A quadcopter lands on two skids, each a carbon tube 10 mm in diameter. Each end of a tube needs a soft cover that meets the ground first, on concrete as well as grass.

Measured along the tube from its middle, the cover has the room from 17 to 114 mm. At the inner end sits a hard clamp of 15 mm diameter, which must stay off the ground; at the outer end sits a cap of 12.8 mm. A hard, level landing puts about 38 N on each cover. It is pushed on by hand from the tube's end, must stay put without glue, and should add next to no mass. Four go on each aircraft, 16,000 a year.

Foam is the lightest thing that cushions 38 N, and it stretches enough to hold itself. The bore is 9.2 mm on a 10 mm tube, so the sleeve grips all along without glue. A 1 mm chamfer at each end of the bore helps it over the tube.

The outside is 19 mm. That stands 2 mm prouder than the 15 mm clamp, so the foam has that much to give before anything hard touches. At 96 mm it fills the room between clamp and cap with 1 mm to spare, and spreads the load along the tube.

It is foamed in a mould that parts through the axis, round two mandrels that meet in the middle, so each is drawn only half the length. Five V-grooves, 1.4 mm deep and 16 mm apart, ring the outside. The outer edges are bevelled, and both ends are alike, so it goes on either way round.

The model, in CadQuery:

```python
"""Skid sleeve. z runs outward along the tube's axis, from the sleeve's inner end, which lies 17.5 mm from the tube's middle."""

import cadquery as cq

SLEEVE_D = 19
SLEEVE_BORE = 9.2
SLEEVE_L = 96
SLEEVE_BEADS = 6

outer, inner, bead = SLEEVE_D / 2, SLEEVE_BORE / 2, SLEEVE_L / SLEEVE_BEADS
grooves = [point for k in range(1, SLEEVE_BEADS) for point in ((outer, k * bead - 1.3), (outer - 1.4, k * bead), (outer, k * bead + 1.3))]

# Half the section, as radius and height.
profile = [
    (inner, 1),
    (inner + 1, 0),
    (outer - 2, 0),
    (outer, 2.5),
    *grooves,
    (outer, SLEEVE_L - 2.5),
    (outer - 2, SLEEVE_L),
    (inner + 1, SLEEVE_L),
    (inner, SLEEVE_L - 1),
]
sleeve = cq.Workplane("XZ").polyline(profile).close().revolve(360, (0, 0, 0), (0, 1, 0))

result = sleeve
```
